The hub is the swinging middle of a differential wrist. It joins the pitch axis (z) to the roll axis (y), which cross at its centre.

- On pitch, at each side: two bearings 20 x 27 x 4, outermost faces at z ±26.
- On roll: one bearing 25 x 37 x 7 at each end, outer faces at y ±24. The rear one sets the gear mesh.
- Side gears: teeth start at z ±24.1, outside a 56 mm circle. The tool gear's teeth start at y = 30.4.
- Pitch must stop at 100 degrees each way on a fixed wedge behind the hub. The wedge's tip is 34 mm from the pitch axis and 6.1 mm wide, and its flanks open at 35 degrees to the straight-ahead roll axis.
- Peak pitch torque on the stop: 3.6 N m.

Fifty are needed a year.

A 44 mm barrel along roll and two 35 mm bosses along pitch leave 3.5 and 4 mm of wall round the bearings. The barrel stays 2.1 mm below the side gears' teeth, and the bosses fit inside their toothed rings.

Four bearing seats in two directions would take several set-ups on a mill. Printed in PETG, the hub comes out in one, standing on the barrel's rear end. The bosses then lie on their sides, so I point them at 45 degrees and give their bores a 45 degree roof. Crush ribs grip each outer ring. The front roll seat is 0.3 mm deeper than its bearing, so only the rear one locates the shaft.

For the stops, an ear stands out on each side, 16 mm high. Its flank lies at 45 degrees, 17 mm from the pitch axis, and so meets the wedge flat at 100 degrees. The force is 3.6 N m / 34 mm = 106 N, under 1 MPa. The same slope prints without support.

The model, in build123d:

```python
"""Gear hub."""

import math
from build123d import *

LEAD = 0.5  # lead-in on the seats
PUSH = 0.2  # play of a bearing between the ribs of its seat, added to the seat's diameter
LAYER = 0.2  # of the prints
RIBS, RIB_D, RIB_PRESS = 8, 1.2, 0.3  # crush ribs in the seats; their interference on the diameter is twice a print's scatter of 0.15
HUB_BEARING = (20, 27, 4)  # 6704-2RS
ROLL_BEARING = (25, 37, 7)  # 6805-ZZ
HUB_Y, HUB_Z, BARREL_D, HUB_BOSS_D = 24, 26, 44, 35
BARREL_BORE, HUB_BORE = 34, 24.5
EAR_FLANK, EAR_X, EAR_FRONT_X, EAR_H = 17, 39, 34, 16  # the flank's distance from the pitch axis, tip, front corner, height
SEAT_ROOM = 0.3  # the rear roll bearing sets the mesh; the front one has this room for the prints' scatter


def polar(r, degrees):
    return r * math.cos(math.radians(degrees)), r * math.sin(math.radians(degrees))


def half_section(*points):
    """A face in the XZ plane through (radius, z), to be revolved."""
    with BuildSketch(Plane.XZ) as section:
        Polygon(*points, align=None)
    return section.sketch


def bore_section(d, z0, z1, lead=LEAD):
    """Half section of a bore that is entered at z0, with its lead-in."""
    way = math.copysign(lead, z1 - z0)
    return half_section((0, z0), (d / 2 + lead, z0), (d / 2, z0 + way), (d / 2, z1), (0, z1))


def spigot_section(d, z0, z1, lead=LEAD):
    """Half section of a spigot or journal whose free end is z1, with its lead-in."""
    way = math.copysign(lead, z1 - z0)
    return half_section((0, z0), (d / 2, z0), (d / 2, z1 - way), (d / 2 - lead, z1), (0, z1))


def turned(section):
    with BuildPart() as solid:
        revolve(section, Axis.Z)
    return solid.part


def teardrop_roof(d, z):
    """The 45 degree roof of a hole that is printed lying, cut off just over its circle."""
    x, top = polar(d / 2, 45)[0], d / 2 + 0.3
    with BuildSketch(Plane.XY.offset(z)) as roof:
        Polygon((0, 0), (x, x), (2 * x - top, top), (top - 2 * x, top), (-x, x), align=None)
    return roof.sketch


def crush_rib(z0, z1):
    """From a shoulder at z0 to a lead-in just short of z1."""
    return turned(spigot_section(RIB_D, z0, z1 - math.copysign(LEAD, z1 - z0), 0.4))


def ribbed_seat(d, z0, z1, lying=False):
    """The room for an outer ring that enters at z0: a push fit, narrowed by crush ribs. Printed lying, it has a roof in place of its top rib."""
    ribs, step = RIBS - lying, 360 / RIBS
    with BuildPart() as seat:
        revolve(bore_section(d + PUSH, z0, z1), Axis.Z)
        if lying:
            extrude(teardrop_roof(d, z0), z1 - z0)
        with PolarLocations((d - RIB_PRESS + RIB_D) / 2, ribs, 90 + step if lying else step / 2, ribs * step):
            add(crush_rib(z1, z0), mode=Mode.SUBTRACT)
    return seat.part


corner, height = (ROLL_BEARING[1] + LEAD) / 2, 2.4
with BuildPart() as relief:  # leaves the rear seat's shoulder as eight straight bridges, which print without support
    with BuildSketch():
        RegularPolygon(corner, RIBS, rotation=180 / RIBS)
    extrude(amount=height)
    revolve(spigot_section(2 * corner + PUSH, 0, height, height - 2 * LAYER), Axis.Z, mode=Mode.INTERSECT)
with BuildPart() as hub:
    with BuildSketch(Plane.XZ):
        Circle(BARREL_D / 2)
    extrude(amount=HUB_Y, both=True)
    with BuildSketch():  # bosses on the pitch axis, pointed so that they print standing
        Circle(HUB_BOSS_D / 2)
        x, y = polar(HUB_BOSS_D / 2, 45)
        Polygon((x, -y), (x, y), (1.5, x + y - 1.5), (-1.5, x + y - 1.5), (-x, y), (-x, -y), (-1.5, 1.5 - x - y), (1.5, 1.5 - x - y), align=None)
    extrude(amount=HUB_Z, both=True)
    with BuildSketch():  # ears that stop pitch
        root, flank_x = BARREL_BORE / 2 + 1, EAR_FLANK * math.sqrt(2)
        Polygon((root, root - flank_x), (EAR_X, EAR_X - flank_x), (EAR_FRONT_X, HUB_Y), (root, HUB_Y), align=None)
        mirror(about=Plane.YZ)
    extrude(amount=EAR_H / 2, both=True)
    Hole(HUB_BORE / 2)
    extrude(teardrop_roof(HUB_BORE - PUSH, 0), HUB_Z, both=True, mode=Mode.SUBTRACT)
    with Locations(Plane.XZ):
        Hole(BARREL_BORE / 2)
    for side in (1, -1):
        add(ribbed_seat(HUB_BEARING[1], side * HUB_Z, side * (HUB_Z - 2 * HUB_BEARING[2]), lying=True), mode=Mode.SUBTRACT)
    for end, room in ((Plane.XZ, 0), (Plane.ZX, SEAT_ROOM)):
        with Locations(end):
            add(ribbed_seat(ROLL_BEARING[1], HUB_Y, HUB_Y - ROLL_BEARING[2] - room), mode=Mode.SUBTRACT)
    with Locations(Plane.ZX.offset(ROLL_BEARING[2] - HUB_Y)):
        add(relief.part, mode=Mode.SUBTRACT)

result = hub.part
```
